- Fixed internal gear of a wheel drive with two planetary stages in line.
- Datum: its seat on an aluminium end shield. Both stages have three planets of 27 teeth, module 2, with centres 45 mm from the axis. They run 2.5 to 18.5 mm and 32.5 to 48.5 mm from the seat.
- A housing closes over it, with a bore of 176.1 mm and a shoulder 49.3 mm from the seat.
- The ring's torque must pass into the end shield, which has room for holes 7 mm deep.
- Worst torque: 1,000 N m at the wheel less 40 from the motor, so 960 N m on the ring, in both directions.
- Runs in oil. Dismantled only for overhaul.
- 360 a year.

Both stages have the same planets on the same circle, so one ring of 2 x 45 / 2 + 27 = 72 teeth serves both. It is 49 mm long and broached in one pass. Internal teeth wear slowly, so heat-treated 42CrMo4 will do, with no hardening afterwards to distort a thin ring.

Four 8 mm dowels at a radius of 81.5 take the torque: 960 / 0.0815 / 4 = 2.9 kN each. That is 59 MPa of shear in the dowel and 53 MPa of pressure on the aluminium. They share it only if the holes match, so these are reamed right through the ring and on into its own shield. The two remain a pair.

Each hole lies behind a tooth, which leaves about 3.5 mm to the nearest root and 2.5 to the outside. One is set 5 degrees on, so the ring goes back only as it was reamed.

The part in CadQuery (millimetres):

```python
"""Ring gear. Its dowel holes go right through: they are reamed in one pass with those of its end shield, and the two stay a pair."""

from math import acos, cos, degrees, pi, radians, sin, tan
import cadquery as cq

MODULE = 2
SUN_TEETH = 18
PLANET_TEETH = 27
BACKLASH = 0.1
RING_TEETH = SUN_TEETH + 2 * PLANET_TEETH
RING_L = 49
RING_R = 88
DOWEL_R = 81.5
DOWEL_ANGLES = (2.5, 92.5, 182.5, 277.5)  # each behind a tooth of the ring; the last is one tooth on, so that the ring goes on only as it was reamed


def polar(r, angle):
    return r * cos(radians(angle)), r * sin(radians(angle))


def tooth_flank(module, teeth, root, tip, thinner, steps):
    """Radius and angle from the tooth's middle, along an involute flank of 20 degrees."""
    base, involute = module * teeth / 2 * cos(radians(20)), lambda a: tan(a) - a
    half = (pi * module / 2 - thinner) / (module * teeth) + involute(radians(20))
    radii = [root + (tip - root) * k / steps for k in range(steps + 1)]
    return [(r, degrees(half - involute(acos(base / r)))) for r in radii]


def toothed(sizes):
    """The closed outline of the hole in an internal gear."""
    flank, step = tooth_flank(*sizes, 2), 360 / sizes[1]
    root, half = flank[0]
    outline = cq.Workplane("XY").moveTo(*polar(root, half - step))
    for k in range(sizes[1]):
        up, down = ([polar(r, k * step + way * a) for r, a in flank] for way in (-1, 1))
        outline = (
            outline.lineTo(*up[0])
            .threePointArc(up[1], up[2])
            .lineTo(*down[2])
            .threePointArc(down[1], down[0])
        )
    return outline.close()


# Module, teeth, least and greatest radius and thinning of the hole in the ring
PITCH_R = MODULE * RING_TEETH / 2
RING = (MODULE, RING_TEETH, PITCH_R - 0.8 * MODULE, PITCH_R + 1.25 * MODULE, -BACKLASH)
DOWEL_SPOTS = [polar(DOWEL_R, a) for a in DOWEL_ANGLES]

result = (
    cq.Workplane("XY")
    .circle(RING_R)
    .extrude(RING_L)
    .faces("<Z").edges().chamfer(0.5)
    .faces(">Z").edges().chamfer(0.8)
    .cut(toothed(RING).extrude(RING_L))
    .cut(cq.Workplane("XY").pushPoints(DOWEL_SPOTS).circle(8 / 2).extrude(RING_L))
)
```
